An electrical cabinet needs an outer grille for each of its four filter vents, 2,000 a year, that sheds splashed water, keeps the filter mat in and comes off from outside with a screwdriver. Measured from the vent's centre and the cabinet's upright wall, it goes over a plastic flange 146 mm square and 3.2 high; the flange's left and right edges each have a recess at mid-height, next to the wall, 22 long, 1.5 high and 2 deep, and its top edge has a slot 4 wide and 2.2 deep, 40 to the right. The mat is 119.5 square and its face lies 3 from the wall, while four windows in the flange, 29 long and 58 to 64 from the centre, must not let air in past the mat.

Hooks, louvres and cap can be one injection moulding in flame-retardant ABS, with 2 mm walls. The cap is 150.4 mm square and 10 high. Nine louvres at 12.5 pitch slope down and outward, so water runs off. The mould's halves shut on each other between them, which saves slides.

The rim round the louvres laps the mat's edge, 0.2 clear of it. A rib outside the flange's windows ends 0.1 above the flange. Together they close the way round the mat.

Two hooks 20 wide reach 0.6 behind the flange, in its recesses. Their backs slope at 45°, so they let go when a screwdriver lifts the cap at one of two notches, 16 x 2.5. Openings in the face above the hooks let the mould form them. A small key enters the flange's top slot; upside down it meets the flange, so the louvres can't be fitted pointing upward.

The part in CadQuery (millimetres):

```python
"""Vent grille."""

import cadquery as cq

DRAFT = 0.5
SHUT_OFF = 3
VENT_FLANGE = 146
VENT_WALL = 2
VENT_FLANGE_T, GRILLE_H, LOUVRES, LOUVRE_PITCH = 3.2, 10, 9, 12.5
GRILLE_HALF, HOOK_W, HOOK_H, HOOK_REACH = VENT_FLANGE / 2 + 0.2, 20, 1.5, 0.8
HOOK_SLOPE, GRILLE_KEY, PRY_NOTCH = 0.7, (40, VENT_FLANGE / 2), (-24, 16, 2.5)  # the notch: place, wide, high
VENT_SEAL = 135


def upward(z):
    """A workplane at height z that faces up, drawn in x, y."""
    return cq.Workplane("XY", origin=(0, 0, z))


def downward(z):
    """A workplane at height z that faces down, drawn in y, x."""
    return cq.Workplane("YX", origin=(0, 0, z))


def rounded(w, h, r):
    return cq.Sketch().rect(w, h).vertices().fillet(r)


def round_roots(body, level, r):
    """Rounds the roots of the walls, ribs and bosses that stand on a floor."""
    size = 2 * VENT_FLANGE
    roots = cq.selectors.BoxSelector((-size, -size, level - 0.01), (size, size, level + 0.01))
    return body.edges(roots).fillet(r)


def vent_seal(width):
    height = GRILLE_H - VENT_WALL - VENT_FLANGE_T - 0.1
    outer = rounded(VENT_SEAL + width, VENT_SEAL + width, 4 + width / 2)
    inner = rounded(VENT_SEAL - width, VENT_SEAL - width, 4 - width / 2)
    seal = downward(GRILLE_H - VENT_WALL).placeSketch(outer).extrude(height, taper=DRAFT)
    return seal.cut(downward(GRILLE_H - VENT_WALL).placeSketch(inner).extrude(height, taper=-DRAFT))


def louvre_gaps(outside):
    """The wedges between the louvres, which open outward or inward."""
    half, height = LOUVRES * LOUVRE_PITCH / 2, GRILLE_H - VENT_FLANGE_T
    edges = [(k - LOUVRES / 2) * LOUVRE_PITCH for k in range(LOUVRES)]
    if outside:
        wedge = [(1, GRILLE_H), (9, VENT_FLANGE_T), (10, VENT_FLANGE_T), (10.5, GRILLE_H)]
        limits = downward(GRILLE_H).rect(VENT_FLANGE, 2 * half - 2).extrude(height, taper=2)
    else:
        wedge = [(-2.5, VENT_FLANGE_T), (-2, GRILLE_H), (6, VENT_FLANGE_T)]
        edges = edges[1:]
        limits = upward(VENT_FLANGE_T).rect(2 * half, VENT_FLANGE).extrude(height, taper=2)
    gaps = cq.Workplane("YZ")
    for y in edges:
        gaps = gaps.polyline([(y + a, b) for a, b in wedge]).close()
    return gaps.extrude(half, both=True).intersect(limits)


def hook_windows():
    return (
        downward(GRILLE_H)
        .pushPoints([(0, side * (GRILLE_HALF - 1.1)) for side in (-1, 1)])
        .rect(HOOK_W + 2, 3.1)
        .extrude(GRILLE_H - HOOK_H, taper=SHUT_OFF)
    )


def pry_notches():
    return (
        upward(0)
        .pushPoints([(side * (GRILLE_HALF + 1), PRY_NOTCH[0]) for side in (-1, 1)])
        .rect(3 * VENT_WALL, PRY_NOTCH[1])
        .extrude(PRY_NOTCH[2], taper=SHUT_OFF)
    )


def make_vent_grille():
    """Drawn lying face up: z = 0 is the cabinet's wall, z points outward from it, y up the cabinet and x to the right.
    The rim round its louvres ends 0.2 short of the mat, a rib shuts the flange's windows off, and two hooks hold it on the flange.
    Their sloping backs let go when it is lifted at a notch, and a key lets it on only with the louvres downward."""
    outside, field = 2 * (GRILLE_HALF + VENT_WALL), LOUVRES * LOUVRE_PITCH
    floor = GRILLE_H - VENT_WALL

    part = upward(0).placeSketch(rounded(outside, outside, 5)).extrude(GRILLE_H, taper=1)
    part = part.faces(">Z").edges().fillet(1.5)
    part = part.cut(upward(0).placeSketch(rounded(2 * GRILLE_HALF, 2 * GRILLE_HALF, 3)).extrude(floor, taper=1))
    part = part.union(vent_seal(1.3))
    part = round_roots(part, floor, 0.5)

    part = part.union(downward(floor).placeSketch(rounded(field, field + 3, 1)).extrude(floor - VENT_FLANGE_T, taper=1))
    part = part.cut(
        cq.Workplane("YZ")
        .polyline([(-field / 2, floor), (6 - field / 2, VENT_FLANGE_T), (-field / 2, VENT_FLANGE_T)])
        .close()
        .extrude(field / 2 + 2, both=True)
    )
    part = part.cut(louvre_gaps(True)).cut(louvre_gaps(False))

    part = part.union(downward(floor).center(GRILLE_KEY[1], GRILLE_KEY[0]).rect(3.8, 2).extrude(floor, taper=1))
    part = part.cut(hook_windows())
    for s in (-1, 1):
        wall, tip = s * (GRILLE_HALF + 0.1), s * (GRILLE_HALF - HOOK_REACH)
        hook = (
            cq.Workplane("XZ")
            .polyline([
                (wall, 0),
                (tip, HOOK_H - HOOK_SLOPE),
                (tip, HOOK_H - HOOK_SLOPE + 0.1),
                (s * VENT_FLANGE / 2, HOOK_H),
                (wall, HOOK_H),
            ])
            .close()
            .extrude(HOOK_W / 2, both=True)
        )
        part = part.union(hook)
    return part.cut(pry_notches())


result = make_vent_grille()
```
